The lower frame of a bench pump carries the mains parts, earths them and admits cooling air from below. From its underside and the pump's axis, rear face at y = -72, it takes M4 feet at (±60, -61) and (±60, 59), a 0.95 kg transformer on M4 at (-40, -32) and (-40, 46), a board on M3 at x = 6 and 60, y = -18 and 44, a front panel on M4 at (±25, 59), whose flange lies on the floor and holds the nuts for these screws and for the front feet, and a deck on M3 at (±58, -61), 181 up. The rear holds a C14 inlet (27.5 x 20, M3 40 apart) at x = -37, 21 up, and a 10 mm fuse holder, flat 4.2 off axis, at x = 50, 18 up; a cover 146 wide inside takes M3 screws at y = 0, 8 up; 2,000 a year.

Floor and rear panel must hold heavy parts and share one earth, so I make them from one sheet: 1.5 mm DC01 steel, laser cut and folded. At 2,000 a year this needs no tool of its own.

The rear panel ends in a 17 mm flange under the deck. Each side of the floor has a flange 16 mm high and 92 mm long. Their outer faces are 146 mm apart, so they fill the cover and back its screws. Gaps of 2 mm at their ends keep the bends from tearing the floor.

A thread cut in 1.5 mm sheet would have only three turns at M3, so the holes of 4.2 and 5.4 mm take self-clinching M3 and M4 nuts, and standoffs for the board. Two 4 mm holes take earth studs. The fuse holder's opening has a flat, so the holder can't turn. Seven slots of 24 x 3 mm let air in. The paint is masked at the earth points and at the lands for deck and cover.

The model, in CadQuery:

```python
"""Chassis. Floor and rear panel; z = 0 is the floor's underside."""

import cadquery as cq

SIDES = (-1, 1)
CLEAR = {3: 3.4, 4: 4.5, 5: 5.5}  # clearance holes, by thread
CLINCH = {3: 4.2, 4: 5.4}  # holes for self-clinching nuts, by thread


def corners(dx, dy, about=(0, 0)):
    return [(about[0] + i * dx, about[1] + j * dy) for j in SIDES for i in SIDES]


WIDTH = 150
TOP = 196
COVER_T = 2
SHEET, FLOOR, REAR, FRONT = 1.5, 10, -72, 70
INSIDE = WIDTH / 2 - COVER_T
PANEL_W = 2 * INSIDE - 1
FLANGE = 17
SIDE_FLANGE = 16
SIDE_HALF = 46
RELIEF = 2
COVER_SCREW_Z = 18
FEET = corners(60, 60, (0, -1))
PANEL_SCREWS = [(x * 25, FEET[-1][1]) for x in SIDES]
INLET = (-37, 31)
INLET_CUT = (27.5, 20)
INLET_PITCH = 40
FUSE, FUSE_D = (50, 28), 10
FUSE_FLAT = 4.2  # from the axis; keys the holder in the panel
TRANSFORMER, TRANSFORMER_PITCH = (-40, 7), 78
EARTH_STUDS = [(-8, -62), (-5, -8), (-12, 60)]  # for the inlet's earth, and both ends of the front panel's bond
VENTS, VENT = [(x, -42) for x in range(-16, 33, 8)], (24, 3)
BOARD_AT = (33, 13)
BOARD_HOLES = (27, 31)
DECK_T = 3
DECK = TOP - COVER_T
DECK_SCREWS = corners(58, 60, (0, -1))


def pierce(body, plane, holes, depth):
    """Cuts (diameter, places) holes from a plane, depth to either side."""
    for d, places in holes:
        body = body.cut(plane.pushPoints(places).circle(d / 2).extrude(depth, both=True))
    return body


PANEL_H = DECK - DECK_T - FLOOR
FLOOR_END = FRONT - 2
BOARD_SCREWS = corners(*BOARD_HOLES, BOARD_AT)
TRANSFORMER_SCREWS = [(TRANSFORMER[0], TRANSFORMER[1] + s * TRANSFORMER_PITCH / 2) for s in SIDES]
INLET_SCREWS = [(INLET[0] + s * INLET_PITCH / 2, INLET[1]) for s in SIDES]
FLOOR_HOLES = [(CLINCH[4], FEET[:2] + TRANSFORMER_SCREWS), (CLEAR[4], FEET[2:] + PANEL_SCREWS), (CLINCH[3], BOARD_SCREWS), (4, EARTH_STUDS[:2])]


def rear_cuts():
    """Openings for the inlet and its nuts, and the fuse holder's D-hole."""
    return (
        cq.Sketch()
        .push([INLET])
        .rect(*INLET_CUT)
        .reset()
        .vertices()
        .fillet(2)
        .reset()
        .push([FUSE])
        .circle(FUSE_D / 2 + 0.1)
        .reset()
        .push([(FUSE[0] + FUSE_FLAT + 0.1 + FUSE_D / 2, FUSE[1])])
        .rect(FUSE_D, 2 * FUSE_D, mode="s")
        .reset()
        .push(INLET_SCREWS)
        .circle(CLINCH[3] / 2)
        .reset()
    )


# floor, rear panel and its top flange; bends have an inner radius of SHEET
chassis = (
    cq.Workplane("YZ")
    .polyline([
        (FLOOR_END, 0),
        (REAR, 0),
        (REAR, PANEL_H),
        (REAR + FLANGE, PANEL_H),
        (REAR + FLANGE, PANEL_H - SHEET),
        (REAR + SHEET, PANEL_H - SHEET),
        (REAR + SHEET, SHEET),
        (FLOOR_END, SHEET),
    ])
    .close()
    .extrude(PANEL_W / 2, both=True)
    .edges("|X").edges("<<Y[-2]").fillet(SHEET)
    .edges("|X and <Y").fillet(2 * SHEET)
)
chassis = chassis.cut(
    cq.Workplane("XY")
    .pushPoints([(s * INSIDE, 0) for s in SIDES])
    .box(6 * SHEET, 2 * (SIDE_HALF + RELIEF), 4 * SHEET)
)

# side flanges for the cover screws
channel = (
    cq.Workplane("XY")
    .box(2 * INSIDE, 2 * SIDE_HALF, SIDE_FLANGE, centered=(True, True, False))
    .edges("|Y and <Z").fillet(2 * SHEET)
)
hollow = (
    cq.Workplane("XY", origin=(0, 0, SHEET))
    .box(2 * (INSIDE - SHEET), 2 * SIDE_HALF, SIDE_FLANGE, centered=(True, True, False))
    .edges("|Y and <Z").fillet(SHEET)
)
chassis = chassis.union(channel.cut(hollow))

# vents
chassis = chassis.cut(cq.Workplane("XY").pushPoints(VENTS).slot2D(*VENT, 90).extrude(SHEET))

# on a panel, heights count from the bench
chassis = chassis.cut(
    cq.Workplane("XZ", origin=(0, REAR, -FLOOR)).placeSketch(rear_cuts()).extrude(SHEET, both=True)
)

chassis = pierce(chassis, cq.Workplane("XY"), FLOOR_HOLES, SHEET)
chassis = pierce(chassis, cq.Workplane("XY", origin=(0, 0, PANEL_H)), [(CLINCH[3], DECK_SCREWS[:2])], SHEET)
chassis = pierce(chassis, cq.Workplane("YZ"), [(CLINCH[3], [(0, COVER_SCREW_Z - FLOOR)])], WIDTH)

result = chassis
```
